The rear end of a fan-cooled motor holds its encoder in a round pot. This part closes that end. Datum: the shaft axis on the housing's rear face, y up.

- The housing face is 220 mm square. Its upper corners are bevelled by 8 mm; the lower ones run into feet.
- Bolt wells and a lead trough open in its upper corners, within 103 mm of the axis each way, and must be covered too. At (±90, -90) closing plugs, 23 mm across, stand 1.2 mm proud of the face.
- The pot's mouth is a 118 mm bore, 6 mm deep, on the axis. Encoder and leads stay at least 6 mm below the face.
- M5 threads, 12.5 mm deep, lie at (-102, -40), (-40, 102), (102, 40) and (40, -102).
- A foam gasket, squeezed to 1 mm, lies between the faces; spacer rings round the screws set that gap.
- The part must find its own centre and keep out sprayed water.
- It may stand up to 20 mm behind the housing.
- It comes off for encoder service.
- 1,000 a year.

The cover needs a flat joint, a centring feature and a stiff skin, and carries no working load. I cast it in A356 in a steel mould, inside up, and turn the joint and the lip together.

A round lip of 117.8 mm reaches 4 mm below the joint. With the 1 mm gasket, 3 mm of it enters the pot's mouth, with 0.1 mm of play a side. The ring runs up to the roof and stiffens it.

The rim is 8 mm wide at the joint, to carry the gasket. The roof is 3.5 mm thick and domed to a 1400 mm radius, which is stiffer than a flat plate; the cover is 14 mm high in the middle.

A domed top gives a screw head no flat seat. Each screw therefore has a notch, 11 mm wide and open to the edge, with its seat 8 mm above the joint. Solid metal below it takes the clamping force.

The part in CadQuery (millimetres):

```python
"""Rear cover. z = 0 is its joint, 1 mm behind the housing's face; z runs rearward, y up."""

import cadquery as cq

LEAD = 0.8  # lead-in of bores and spigots
CLEAR = {3: 3.4, 4: 4.5, 5: 5.5, 6: 6.6, 8: 9, 10: 11}
HALF, BEVEL, BEVEL_R = 110, 8, 4
POT_MOUTH_D = 118
COVER_SCREWS = [(-102, -40), (-40, 102), (102, 40), (40, -102)]
COVER_H, COVER_CROWN, COVER_EDGE, COVER_WALL, COVER_HOLLOW, COVER_SEAT, COVER_SINK_D = 14, 1400, 2, 3.5, 102, 8, 11
COVER_LIP = 4
COVER_LIP_D = POT_MOUTH_D - 0.2


def turned(*profile):
    """The solid of a (radius, z) outline."""
    return cq.Workplane("XZ").polyline(profile).close().revolve(360, (0, 0, 0), (0, 1, 0))


def square_outline():
    """The bevelled square."""
    return (
        cq.Sketch()
        .rect(2 * HALF, 2 * HALF)
        .vertices()
        .chamfer(BEVEL)
        .reset()
        .vertices()
        .fillet(BEVEL_R)
        .reset()
    )


def crown(height):
    """All that lies under a shallow dome."""
    return (
        cq.Workplane("XY")
        .sphere(COVER_CROWN)
        .rotate((0, 0, 0), (0, 1, 0), 90)
        .translate((0, 0, height - COVER_CROWN))
    )


def cover_opening():
    return (
        cq.Sketch()
        .rect(2 * COVER_HOLLOW, 2 * COVER_HOLLOW)
        .vertices()
        .fillet(12)
        .reset()
        .push(COVER_SCREWS)
        .circle(8.5, mode="s")
        .reset()
        .clean()
    )


def rear_cover_casting():
    lip = POT_MOUTH_D / 2
    hollow = (
        cq.Workplane("XY", origin=(0, 0, -1))
        .placeSketch(cover_opening())
        .extrude(COVER_H, taper=3)
        .intersect(crown(COVER_H - COVER_WALL))
    )
    cover = (
        cq.Workplane("XY", origin=(0, 0, -1))
        .placeSketch(square_outline())
        .extrude(COVER_H + 2, taper=2)
        .intersect(crown(COVER_H))
        .faces(">Z")
        .edges()
        .fillet(COVER_EDGE)
        .cut(hollow)
        .union(turned((lip - 3.5, -COVER_LIP), (lip + 1, -COVER_LIP), (lip + 1.5, COVER_H - 3), (lip - 4, COVER_H - 3)))
    )
    # each screw sits in a notch that is open to the side
    x, y = COVER_SCREWS[0]
    notch = (
        cq.Workplane("XY", origin=(x - COVER_SINK_D / 2, y, COVER_SEAT))
        .slot2D(2 * COVER_SINK_D, COVER_SINK_D)
        .extrude(COVER_H - COVER_SEAT, taper=-4)
    )
    for quarter in range(4):
        cover = cover.cut(notch.rotate((0, 0, 0), (0, 0, 1), 90 * quarter))
    return cover


lip = COVER_LIP_D / 2
screw_holes = cq.Workplane("XY").pushPoints(COVER_SCREWS).circle(CLEAR[5] / 2).extrude(COVER_SEAT)
cover = (
    rear_cover_casting()
    .cut(turned((lip - LEAD, -COVER_LIP), (lip, LEAD - COVER_LIP), (lip, 0), (160, 0), (160, -COVER_LIP)))
    .cut(screw_holes)
)

result = cover
```
